A motor at 2,700 rpm drives the wheels of a pool robot through a bronze worm wheel of 38 teeth, module 0.8 and 8 mm width, hobbed right-hand at a 3.8° lead angle, with its axis 21.2 mm from the motor's. The part wanted here drives that wheel, sits on the motor's 6.016 mm shaft end, 20 mm long below an 8 mm shoulder, and must keep the wheel from driving the motor back on a slope. The wheel's axis lies level with the middle of that shaft end. A clutch limits the wheel to 2 N m; the gears run in grease, reverse often, and 10,000 sets are built a year.

Centre distance and wheel fix the pitch diameter: 2 × 21.2 − 0.8 × 38 = 12 mm. One start gives 38:1, and its 3.8° lead angle lies below a friction angle of about 5.7°, so the wheel should not drive it back.

The flanks slide at π × 0.012 × 45 = 1.7 m/s under up to 2 / 0.0152 = 132 N. Steel against bronze needs a hard surface for that, so the worm is turned from 16MnCr5 and case-hardened. Thread and bore are cut in one chucking to run true, and the bore is ground after hardening.

The bore is 6 mm, so the shaft's extra 0.016 mm makes a press fit without a key. At the thread's root, 10 mm across, 2 mm of wall remains. The length of 20 mm fills the shaft end. The wheel's tip circle crosses the thread over about 14 mm, and the full thread between the 1.5 mm end chamfers is 17 mm.

The model, in build123d:

```python
"""Worm. The origin lies on its axis at mid-length; +z points to the shaft's shoulder, and the bore's lead-in is at that end."""

import math
from build123d import *

WORM_M = 0.8
WORM_D = 12
WORM_L = 20
LEAD = math.pi * WORM_M
MOTOR_TIP_D = 6


def tan(angle):
    return math.tan(math.radians(angle))


def path(*points):
    """A closed outline of lines; a pair of points in a list is an arc through the first to the second."""
    edges, here = [], points[0]
    for p in (*points[1:], points[0]):
        end = p[1] if isinstance(p, list) else p
        if math.dist(here, end) > 1e-7:
            edges.append(Edge.make_three_point_arc(here, *p) if isinstance(p, list) else Edge.make_line(here, end))
        here = end
    return Wire(edges)


WORM_TIP, WORM_ROOT, WORM_GAP = WORM_D / 2 + WORM_M, WORM_D / 2 - 1.25 * WORM_M, 0.6  # the gap is the groove's width at its root
WORM_CHAMFER = (4.8, 1.5)  # radius of the end faces, length

half, flare = WORM_GAP / 2, (WORM_TIP + 0.3 - WORM_ROOT) * tan(20)
section = Plane.XZ * Face(path((WORM_ROOT, -half), (WORM_TIP + 0.3, -half - flare), (WORM_TIP + 0.3, half + flare), (WORM_ROOT, half)))
groove = Solid.sweep(section, Wire([Edge.make_helix(LEAD, LEAD, WORM_D / 2)]), is_frenet=True)
with BuildPart() as worm:
    with BuildSketch(Plane.XZ):
        r, z, (end, run) = MOTOR_TIP_D / 2, WORM_L / 2, WORM_CHAMFER
        Polygon((r, -z), (end, -z), (WORM_TIP, run - z), (WORM_TIP, z - run), (end, z), (r + 0.3, z), (r, z - 0.3), align=None)
    revolve(axis=Axis.Z)
    for k in range(-5, 5):
        add(Pos(0, 0, k * LEAD) * groove, mode=Mode.SUBTRACT)

result = worm.part
```
